Please design the middle gear of a robot's wheel drive. To save an axis, it idles on the wheel shaft itself, which turns more slowly. The shaft is of acetal, 5.7 mm across at height 14.7 mm and tapers to 5.58 mm at 8.2 mm, measured from the gearbox's inner face. A housing boss ends at 8.05 mm and the wheel's own gear starts at 14.7 mm; this gear lies between them, in a round room of 19.4 mm.

A parallel pin stands 11.15 mm away. On it a nylon pinion, 9 teeth, module 0.5, shift +0.3, drives this gear at 4:1 between 6.7 and 10.6 mm. Also on it is a nylon wheel with 28 teeth, shift −0.2, from 12.6 to 14.3 mm high, which this gear drives at about 1.65:1. Both nylon gears have their teeth thinned by 0.08 mm.

At stall the 9-tooth pinion pushes with 3.3 N. Speed reaches 640 rpm, greased. Yearly need: 3,000.

Four to one from 9 teeth makes 36, and 28/1.65 makes 17. Both pairs add up to 45 teeth, so they share the one axis distance. By the module that is 11.25 mm; the pin stands 0.1 mm closer, as the play in the bores parts the gears under load. This takes 2 × 0.1 × tan 20° = 0.07 mm of backlash, and I thin this gear's teeth by 0.08 mm, as its mates' are. That leaves 2 × 0.08 − 0.07 = 0.09 mm in each mesh, so they still run free. The mating gears are nylon, so I choose acetal. The shaft is acetal too, and that pair squeaks and wears when dry, so the bore must be greased as well as the teeth. Wheel and pinion are one moulding.

The 36-tooth wheel lies from 8.2 to 10.2 mm. With its shift of −0.3 it is 18.7 mm across and clears the room by 0.35 mm all round. The pinion has to reach a wheel that starts 2.4 mm higher, so it runs up to 14.55 mm. That leaves 0.15 mm to the gear above, and as much to the boss below.

The bore is 5.9 mm, 0.2 mm over the shaft at its thickest. The pinion's root circle is 7.35 mm, so 0.72 mm of wall remains under the teeth. They carry 3.3 × 9/4.25 = 7 N at stall.

CAD program (CadQuery, mm):

```python
"""Large gear."""

import math
import cadquery as cq

LEAD_IN = 0.3
RUNNING_PLAY = 0.2
SHAFT_ROOT = 5.7
MODULE = 0.5
PRESSURE_ANGLE = 20
DEDENDUM = 1.35
TOOTH_THINNING = 0.08
STAGES = [(9, 36, 0.3), (17, 28, 0.2), (14, 31, 0.2)]  # pinion, wheel, profile shift
LARGE_Z = (8.2, 10.2, 14.55)


def polar(r, angle):
    return r * math.cos(math.radians(angle)), r * math.sin(math.radians(angle))


def teeth(count, shift, first, z0, z1, addendum=1.0):
    """An involute wheel from z0 to z1 with one tooth at the angle first."""
    alpha, pitch_r = math.radians(PRESSURE_ANGLE), MODULE * count / 2
    base, tip, root = pitch_r * math.cos(alpha), pitch_r + MODULE * (addendum + shift), pitch_r - MODULE * (DEDENDUM - shift)
    thickness = MODULE * (math.pi / 2 + 2 * shift * math.tan(alpha)) - TOOTH_THINNING
    middle = (base + tip) / 2

    def flank(r, k, side):
        roll = math.acos(min(1, base / r))
        half = thickness / 2 / pitch_r + math.tan(alpha) - alpha - math.tan(roll) + roll
        return polar(r, first + 360 * k / count + side * math.degrees(half))

    outline = cq.Workplane("XY", origin=(0, 0, z0)).moveTo(*flank(root, 0, -1))
    for k in range(count):
        if k > 0:
            outline = outline.lineTo(*flank(root, k, -1))
        outline = (
            outline.lineTo(*flank(base, k, -1))
            .threePointArc(flank(middle, k, -1), flank(tip, k, -1))
            .lineTo(*flank(tip, k, 1))
            .threePointArc(flank(middle, k, 1), flank(base, k, 1))
            .lineTo(*flank(root, k, 1))
        )
    return outline.close().extrude(z1 - z0)


wheel = teeth(STAGES[0][1], -STAGES[0][2], 180, *LARGE_Z[:2])
pinion = teeth(STAGES[1][0], STAGES[1][2], 180, *LARGE_Z[1:])

result = (
    wheel.union(pinion)
    .faces(">Z")
    .workplane(origin=(0, 0, LARGE_Z[2]))
    .cskHole(SHAFT_ROOT + RUNNING_PLAY, SHAFT_ROOT + 0.05 + 2 * LEAD_IN, 90)
)
```
